This sleeve locks the folding joint of a robot's camera mast and carries the camera head. Heights are from the fold's axis. When it is down, it rests on a step at -15 mm and surrounds the fixed foot, 25.9 mm across up to 13 mm, and the post, of the same diameter from there to 36.5 mm. Raised by 32 mm it must free the joint, and must not come off. The mast then folds forward by 90°, beside the foot's neck, which is 33 mm across from -17 mm down. Below 13 mm the post goes on as a tongue 12 mm wide, in a slot through the foot that is open at the back. The post's back has a groove 5.2 mm wide and 3.5 mm deep, whose ends are centred at -1 and 32 mm; an M5 stop screw and an M5 hand knob are to act in it. The head's floor sits on top at 45 mm, with two M5 screws 20 mm apart. Bumps load the head sideways with 50 N. It is worked by hand outdoors, 40 a year.

The sleeve must grip both halves of the joint. Its 26 mm bore overlaps the foot by 28 mm and the post by 23 mm, with 0.1 mm of play, so it slides by hand. It is turned from 6061 bar, 36 mm across and 60 mm long.

The bore is blind, 52 mm deep, and ends 0.5 mm above the post, so the sleeve rests on its step and not on the post. The remaining 8 mm end takes the head's two M5 threads.

The 5 mm wall gives the side threads about six turns. The stop screw's thread is level with the fold's axis, so it meets the groove's upper end after 32 mm. The lower edge is then at 17 mm, 4 mm above the foot's top; with the mast folded, it clears the foot's neck by only 0.5 mm. The knob's thread sits 11 mm higher and presses on the groove's floor. Left in the groove, the knob would stop the sleeve after 21 mm, with 7 mm of the foot still inside, so it must first be backed out by five turns, or 4 mm. A chamfer at the mouth leads the sleeve back over the foot.

CAD program (build123d, mm):

```python
"""Mast sleeve."""

import math
from collections import namedtuple
from build123d import *

LEAD_IN = 0.4
PITCH = {3: 0.5, 4: 0.7, 5: 0.8, 6: 1.0, 8: 1.25, 12: 1.0, 15: 1.0, 16: 1.5}
FOOT_D = 36
FOOT_SCREW_PITCH = 20
MAST_H = 90
MAST_KNOB_H = 56
FOOT_NECK_H = 30
FOLD_Z = 45
POST_D = 26
SLEEVE_END_T = 8
Hole = namedtuple("Hole", "place kind d depth")
HOLE_TABLE = []  # every hole that has been drawn, as the shop's hole table
DOWN = (Align.CENTER, Align.CENTER, Align.MAX)


def polar(r, angle, centre=(0, 0)):
    return (centre[0] + r * math.cos(math.radians(angle)), centre[1] + r * math.sin(math.radians(angle)))


def heading(a, b):
    return math.degrees(math.atan2(b[1] - a[1], b[0] - a[0]))


def facing(point, z_dir, x_dir=None):
    return Location(Plane(point, x_dir=x_dir, z_dir=z_dir))


def on_top(points, z):
    return [Pos(x, y, z) for x, y in points]


def joined(runs):
    """A face from points and three-point arcs, joined by straight lines."""
    edges = []
    for run, following in zip(runs, runs[1:] + runs[:1]):
        if len(run) == 3:
            edges.append(Edge.make_three_point_arc(*run))
        if math.dist(run[-1], following[0]) > 1e-6:
            edges.append(Edge.make_line(run[-1], following[0]))
    face = Face(Wire(edges))
    return face if face.normal_at().Z > 0 else -face


def outline(corners):
    """A polygon of corners (x, y) or (x, y, fillet radius)."""
    runs = []
    for before, corner, after in zip(corners[-1:] + corners[:-1], corners, corners[1:] + corners[:1]):
        r = corner[2] if len(corner) > 2 else 0
        into, turn = heading(before, corner), (heading(corner, after) - heading(before, corner) + 180) % 360 - 180
        start, side = polar(-r * math.tan(math.radians(abs(turn) / 2)), into, corner), math.copysign(90, turn)
        centre = polar(r, into + side, start)
        runs.append([polar(r, into - side + turn * k / 2, centre) for k in range(3)] if r else [corner[:2]])
    return joined(runs)


def stepped(steps, bore=()):
    """The half section of a turned piece: steps and bore are (diameter, from, to); each proud corner is chamfered, and a gap between steps is a taper."""
    def side(rows, way):
        points = []
        for k, (d, start, end) in enumerate(rows):
            drops = [way * (d - rows[n][0]) / 2 if 0 <= n < len(rows) else 1 for n in (k - 1, k + 1)]
            a, b = (min(LEAD_IN, drop / 2) if drop > 0.2 and d else 0 for drop in drops)
            points += [(d / 2 - way * a, start), (d / 2, start + a)] if a else [(d / 2, start)]
            points += [(d / 2, end - b), (d / 2 - way * b, end)] if b else [(d / 2, end)]
        return points

    return side(steps, 1) + side(bore or [(0, steps[0][1], steps[-1][2])], -1)[::-1]


def turn(section):
    revolve(Plane.XZ * outline(section), Axis.Z)


def bore(places, d, depth):
    with Locations(*places):
        Cylinder(d / 2, depth, align=DOWN, mode=Mode.SUBTRACT)


def listed(places, kind, d, depth):
    HOLE_TABLE.extend(Hole(place, kind, d, depth) for place in places)
    bore(places, d, depth)


def tapped(places, m, depth, blind=False):
    listed(places, "blind thread" if blind else "thread", m, depth)
    if blind:
        bore(places, m - PITCH[m], depth + 2 * PITCH[m])


FOOT_SCREWS = [(s * FOOT_SCREW_PITCH / 2, 0) for s in (-1, 1)]
POST_R = POST_D / 2
SLEEVE_LOW, SLEEVE_TOP = FOOT_NECK_H - FOLD_Z, MAST_H - FOLD_Z
MAST_SLEEVE = stepped([(FOOT_D, SLEEVE_LOW, SLEEVE_TOP)])
SLEEVE_BORE = [(POST_R + 2 * LEAD_IN, 0), (POST_R, 2 * LEAD_IN), (POST_R, SLEEVE_TOP - SLEEVE_END_T - SLEEVE_LOW)]  # radius and depth
LIFT_SCREW, MAST_LOCK = (facing((FOOT_D / 2, 0, z), (1, 0, 0)) for z in (0, MAST_KNOB_H - FOLD_Z))

with BuildPart() as sleeve:
    turn(MAST_SLEEVE)
    revolve(Plane.XZ * outline([(r, SLEEVE_LOW + depth) for r, depth in [(0, 0), *SLEEVE_BORE, (0, SLEEVE_BORE[-1][1])]]), Axis.Z, mode=Mode.SUBTRACT)
    tapped([LIFT_SCREW, MAST_LOCK], 5, FOOT_D / 2 - POST_R + 0.5)
    tapped(on_top(FOOT_SCREWS, SLEEVE_TOP), 5, SLEEVE_END_T)

result = sleeve.part
```
